Under the front half of a strapped-on drone battery we want something that grips and keeps it off the screw heads.

The battery is 78 x 38 x 38 mm and 200 g. It lies on a flat plate and is changed after every flight. Origin at the rotors' centre, y rearward. M2 heads, 3.5 mm across and 1.3 mm high, stand at (0, -22), (0, 14) and (±18, -4) mm. M3 heads 1.65 mm high stand farther out at (0, ±35.5), also under the battery. The strap, 1.8 mm thick, passes down on both sides from y -11 to 4, its inner faces 22.2 mm apart. From there it runs outward between plate and battery, over the M2 heads at the sides.

At full thrust the battery presses down with about 9 N, shared with a second pad behind. 2,000 a year, dry use.

Rubber grips the battery's wrap, and a flat pad of it is a die cutter's job, with adhesive on the underside.

Thickness comes from the sides, where M2 head and strap together stand 1.3 + 1.8 = 3.1 mm high. A pad of 2.5 mm would hold the battery 0.85 mm above the tallest heads, those of 1.65 mm, but its edges would bear on the two side heads through the strap, for want of 0.6 mm. At 3.5 mm the pad leaves 0.4 mm there and 1.85 mm over the M3 heads. The pad behind needs the same 3.5 mm, or the battery would lie aslant; this is asked of its designer. The width of 22 mm fills the space between the strap's two sides. The length of 28.5 mm runs from y -18 to 10.5, which stays clear of both M2 heads on the centreline.

About 570 mm² is left to bear on. Even the whole 9 N makes only 16 kPa. The strap can press harder: 50 N from it on top makes about 100 kPa, which squeezes rubber of 3 MPa by some 3%, or about 0.12 mm, so the clearance over the M3 heads holds. It still leaves the battery nearly 0.3 mm above strap and heads at the sides. Corners of 3.5 mm radius are slower to peel than square ones when batteries slide on and off. Each end has a round notch in the middle, its mouth eased with 2 mm radii.

CAD program (CadQuery, mm):

```python
"""Front battery pad."""

import cadquery as cq

EDGE = 0.2
PAD_W, PAD_T, PAD_R, PAD_NOTCH_R = 22, 3.5, 3.5, 3.7  # thicker than M2 head and strap together, 3.1
FRONT_PAD_Y = (-18, 10.5)


def battery_pad(front, rear, notches):
    notch = (
        cq.Workplane("XY")
        .pushPoints([(0, y) for y in notches])
        .circle(PAD_NOTCH_R)
        .extrude(PAD_T)
    )
    return (
        cq.Workplane("XY", origin=(0, (front + rear) / 2, 0))
        .rect(PAD_W, rear - front)
        .extrude(PAD_T)
        .edges("|Z")
        .fillet(PAD_R)
        .cut(notch)
        .edges("|Z")
        .filter(lambda e: abs(abs(e.Center().x) - PAD_NOTCH_R) < EDGE)
        .fillet(2)
    )


result = battery_pad(*FRONT_PAD_Y, FRONT_PAD_Y)
```
